- Sits inside a drone's round bottom cap. It holds a payload of up to 0.2 kg and locks the cap to the body by a twist of the whole hand.
- Datum: middle of the cap's rim; heights go up.
- Cap: hollow hemisphere of 31.5 mm inside radius, centred on the datum. It has no fastening features of its own.
- Body: a hoop of 61.6 bore reaches down to -3.5. It has four lugs, each 30° long, from radius 28 outward, between heights -3.5 and -0.3. The gaps between them are 60°.
- The payload is tied down with a 15 × 1 mm strap.
- Battery leads hang down to 4.5.
- Hard landing, 10 g: about 24 N on the lugs, with the cap's own mass.
- It must not shake loose in flight. Wet, -10 to +50 °C.
- Yearly need: 250.

The cap is a plain metal bowl, so all the locking features move into this piece. Sintered PA12 gives them in one part, springs included, without a mould. It is a cup with a 1.4 mm wall, its lower part matching the bowl for bonding with a 0.05 mm gap.

Four ears, 2.5 mm thick, enter between the lugs and turn 40° to lie on top of them with 0.2 mm of play. Each overlaps its lug by 2.5 mm and carries 6 N in a hard landing. A post under one end of every ear stops the turn, and the other end is sloped to find the lug.

To hold the twist, slits free four fingers in the wall, each 4 mm wide. A bump on each snaps 0.5 mm behind its lug's end, with a spring force of about 2.7 N. The torque to open it, estimated at 0.25 N m, is still to be tested.

The floor lies 25 mm below the rim, with two slots for the strap. The cup ends at 2.4 mm, below the leads.

CAD program (FreeCAD, mm):

```python
"""Cap liner. The payload's cup, with the bayonet's ears. Its origin is the cap's."""

import math
import FreeCAD as App
import Part
from FreeCAD import Vector

BODY_R = 33.5
TUBE_Z = 34
HOOP_BORE = 30.8
HOOP_Z = 30.5
CAP_WALL = 2
CAP_LUG_R = 28
CAP_LUG_ARC = 30
CAP_LUG_H = 3.2
LINER_R, LINER_T, LINER_FLOOR_Z, LINER_BOND = CAP_LUG_R - 0.3, 1.4, 9, 0.05
EAR_R, EAR_H, EAR_FROM, EAR_TO, EAR_PLAY = HOOP_BORE - 0.3, 2.5, -19, 11, 0.2
CLICK_A, CLICK_W, CLICK_L, CLICK_SLIT, CLICK_R, CLICK_DEEP = 17.2, 4, 9.5, 0.6, 1.2, 0.5  # four sprung fingers hold it shut with 0.25 N m
STRAP_W = 15
STRAP_X = 11
STRAP_SLOT = 2.5


def polar(radius, angle):
    return Vector(radius * math.cos(math.radians(angle)), radius * math.sin(math.radians(angle)), 0)


def sector(inner, outer, start, end):
    """Part of a ring, between two angles."""
    mid = (start + end) / 2
    return Part.Face(Part.Wire([
        Part.Arc(polar(outer, start), polar(outer, mid), polar(outer, end)).toShape(),
        Part.LineSegment(polar(outer, end), polar(inner, end)).toShape(),
        Part.Arc(polar(inner, end), polar(inner, mid), polar(inner, start)).toShape(),
        Part.LineSegment(polar(inner, start), polar(outer, start)).toShape(),
    ]))


def four(shape, radius, angle, z):
    """Four copies around the Z axis, the first at the given angle."""
    moved = shape.translated(Vector(radius, 0, z))
    return [moved.rotated(Vector(0, 0, 0), Vector(0, 0, 1), angle + 90 * i) for i in range(4)]


ball, floor, low = BODY_R - CAP_WALL - LINER_BOND, LINER_FLOOR_Z - TUBE_Z, HOOP_Z - TUBE_Z
ear = low + CAP_LUG_H + EAR_PLAY
top, middle = ear + EAR_H, LINER_R - LINER_T / 2

outside, inside = [
    Part.makeCylinder(LINER_R - inset, top - floor, Vector(0, 0, floor + inset)).common(Part.makeSphere(ball - inset))
    for inset in (0, LINER_T)
]
liner = outside.cut(inside)

ears = []
for start, end, height in ((EAR_FROM, EAR_TO, EAR_H), (EAR_FROM, -CAP_LUG_ARC / 2 - 0.2, top - low)):  # an ear, and the post that stops it
    ears += four(sector(middle, EAR_R, start, end).extrude(Vector(0, 0, -height)), 0, 0, top)
liner = liner.multiFuse(ears).removeSplitter()

lead = Part.makeBox(EAR_R, 4, 0.9, Vector(0, -2, -0.45)).rotated(Vector(0, 0, 0), Vector(1, 0, 0), 20)
liner = liner.cut(four(lead, LINER_R + 0.1, EAR_TO, ear))  # leads the ear onto its lug

for side in (-1, 1):
    y = side * (CLICK_W + CLICK_SLIT) / 2
    slit = Part.makeBox(2 * LINER_T, CLICK_SLIT, BODY_R, Vector(-LINER_T, y - CLICK_SLIT / 2, 0))
    liner = liner.cut(four(slit, middle, CLICK_A, low + CAP_LUG_H / 2 - CLICK_L))

click = Part.makeCylinder(CLICK_R, CAP_LUG_H)
liner = liner.multiFuse(four(click, CAP_LUG_R + CLICK_DEEP - CLICK_R, CLICK_A, low)).removeSplitter()

for x in (-STRAP_X, STRAP_X):
    liner = liner.cut(Part.makeBox(STRAP_SLOT, STRAP_W + 1, LINER_T, Vector(x - STRAP_SLOT / 2, -(STRAP_W + 1) / 2, floor)))

result = liner
Part.show(result)
```
